Each suction cup on a small gripper stands on a pillar, and the vacuum reaches the cup through it. There are four cups to a gripper, so we need 8 pillars a year.

Heights are from the top of the 2 mm metal sheet on which the pillar stands. The cup's lip must be at 42 mm. The cup is 18 mm high over its seat and has a male G1/8 thread 7.5 mm long. A flat sealing washer under it is 13.5 mm across and 1 mm thick. From below, a vacuum fitting with the same male thread comes up through a 10 mm hole in the sheet. The pillar must hold that fitting too, and be held from turning while it is tightened.

A wooden plate's edge stands 13 mm from the pillar's axis. The cup pulls with up to 42 N. Air carries card dust but no moisture.

Two G1/8 threads that face each other on one axis, with air between them, become one thread tapped right through. The lip's height less cup and washer leaves a length of 23 mm. The cup enters 6.5 mm and the fitting 5.5 mm, so they never meet.

I take 14 mm hexagon bar in free-machining brass, which gives spanner flats without milling. It is sawn, turned, tapped and faced to length, then nickel-plated. The flats stay on the lower 15 mm. Above them the bar is turned to 13.8 mm, and inside its chamfer is a flat round seat 13.2 mm across. The 13.5 mm washer overhangs that by 0.15 mm all round, but from its 10 mm bore outward it still bears on a ring 1.6 mm wide, enough to seal.

The wall over the thread is about 2 mm, ample for 42 N. The hexagon's corners reach 8.1 mm from the axis and clear the wooden plate by 4.9 mm. They are bevelled at 30° where they meet the neck, and the top edge has a 0.3 mm chamfer.

The model, in FreeCAD:

```python
"""Cup holder. Tapped G1/8 right through: the cup above, the fitting below."""

import math
import FreeCAD as App
import Part
from FreeCAD import Vector

G18 = 9.73
HOLDER_AF = 14
HOLDER_HEX_H = 15
HOLDER_H = 23
HOLDER_NECK = 13.8
HOLDER_LEAD = 0.3
HOLDER_BEVEL = 30  # degrees, on the hexagon's corners

corner, neck, bore = HOLDER_AF / math.sqrt(3), HOLDER_NECK / 2, G18 / 2
outer = corner + 1  # the turned profile runs out past the corners
bevel = (outer - neck) * math.tan(math.radians(HOLDER_BEVEL))

points = [Vector(corner * math.cos(math.radians(a)), corner * math.sin(math.radians(a)), 0)
          for a in range(0, 360, 60)]
hexagon = Part.Face(Part.makePolygon(points + [points[0]])).extrude(Vector(0, 0, HOLDER_H))

profile = [Vector(x, 0, z) for x, z in (
    (bore, 0), (outer, 0), (outer, HOLDER_HEX_H - bevel), (neck, HOLDER_HEX_H),
    (neck, HOLDER_H - HOLDER_LEAD), (neck - HOLDER_LEAD, HOLDER_H), (bore, HOLDER_H))]
turned = Part.Face(Part.makePolygon(profile + [profile[0]])).revolve(Vector(0, 0, 0), Vector(0, 0, 1), 360)

holder = hexagon.common(turned)

result = holder
Part.show(result)
```
